The user turns a drill vise's screw by this part: first spinning it with the fingers, then twisting by hand to 5 N m, and last tightening to 22 N m with a loose steel bar, 9 mm thick and 90 mm long, pushed through it crosswise.

It is pressed on the screw's end. Measured from the screw's 14 mm shoulder, that end is a straight-knurled shank 24 mm long and 12.03 mm in diameter before knurling. The press fit alone carries the torque, and the part must seat against the shoulder.

The axis is 48 mm above the drill table, and the vise may stand no more than 75 mm high while drilling. Hands will be oily. The bar's push is 300 N. Make 6,000 a year at low cost.

Nearly all the cost is turning time and the stresses are low, so free-cutting steel 11SMnPb30 suits: bored, turned, knurled and parted from bar, then cross-drilled and blackened.

The bore is 12 mm, 26 mm deep, which leaves 2 mm beyond the shank so that the shoulder seats first. At 22 N m the fit is sheared by 22 N m / (6 mm x π x 12 mm x 24 mm) = 4 MPa.

A diameter of 26 mm suits the fingers and tops out at 61 mm above the table. The 74 mm length gives two diamond-knurled bands for oily hands. Between them a plain band, 24 mm in diameter, lies below the knurls, so the cross hole opens in a smooth surface. The hole is 9.5 mm, an easy fit for the bar, and is centred 36 mm from the inner end. That leaves 5.25 mm of solid steel between it and the bore.

The part in CadQuery (millimetres):

```python
"""Grip."""

import math

import cadquery as cq

GRIP_D = 26
GRIP_L = 74
GRIP_CHAMFER, END_CHAMFER = 1, 2
BAND_D, BAND_L, BAND_Z = 24, 21, 36
KNURL_TEETH, KNURL_ROW = 36, 2  # points round the grip, and the pitch of their rows
KNURL_DEPTH, KNURL_APEX = 0.2, 1.5  # a point's flat top, and where its flanks would meet, over the root
CROSS_D = 9.5
BORE_D, BORE_L, BORE_CHAMFER = 12, 26, 0.5


def knurled_bar():
    """A bar with a diamond knurl, a little longer than the grip: one flat-topped point, repeated round it in staggered rows."""
    turn, last = 180 / KNURL_TEETH, int(GRIP_L / KNURL_ROW) + 2
    root, up = cq.Vector(GRIP_D / 2 - KNURL_DEPTH, 0, 0), cq.Vector(0, 0, KNURL_ROW)
    apex = root + cq.Vector(KNURL_APEX, 0, 0)
    side_x, side_y = root.x * math.cos(math.radians(turn)), root.x * math.sin(math.radians(turn))
    foot = [cq.Vector(side_x, side_y, 0), root + up, cq.Vector(side_x, -side_y, 0), root - up]
    top = [corner + (apex - corner) * ((GRIP_D / 2 - corner.x) / (apex.x - corner.x)) for corner in foot]
    point = [top, *([foot[k - 1], foot[k], top[k], top[k - 1]] for k in range(4))]
    ends = {-1: [[up * -1, foot[3], side] for side in foot[::2]], last: [[up, foot[1], side] for side in foot[::2]]}
    faces = []
    for row in range(-1, last + 1):
        ring = [
            cq.Location(up * row, cq.Vector(0, 0, 1), row * turn + 2 * turn * tooth)
            for tooth in range(KNURL_TEETH)
        ]
        for corners in point + ends.get(row, []):
            face = cq.Face.makeFromWires(cq.Wire.makePolygon(corners, close=True))
            faces += [face.moved(place) for place in ring]
    return cq.Solid.makeSolid(cq.Shell.makeShell(faces))


out, band, sink, bore = GRIP_D / 2 + 1, BAND_D / 2, BORE_D / 2 + BORE_CHAMFER, BORE_D / 2
band_z0, band_z1 = BAND_Z - BAND_L / 2, BAND_Z + BAND_L / 2

# Bore, chamfers and plain band; the profile passes outside the knurls
grip = (
    cq.Workplane("XZ")
    .polyline([
        (0, BORE_L), (bore, BORE_L), (bore, BORE_CHAMFER), (sink, 0), (GRIP_D / 2 - GRIP_CHAMFER, 0), (out, GRIP_CHAMFER + 1),
        (out, band_z0 - out + band), (band, band_z0), (band, band_z1), (out, band_z1 + out - band),
        (out, GRIP_L - END_CHAMFER - 1), (GRIP_D / 2 - END_CHAMFER, GRIP_L), (0, GRIP_L),
    ])
    .close()
    .revolve(360, (0, 0, 0), (0, 1, 0))
)
cross = cq.Workplane("XZ").center(0, BAND_Z).circle(CROSS_D / 2).extrude(GRIP_D, both=True)

result = grip.cut(cross).intersect(cq.Workplane(obj=knurled_bar()))
```
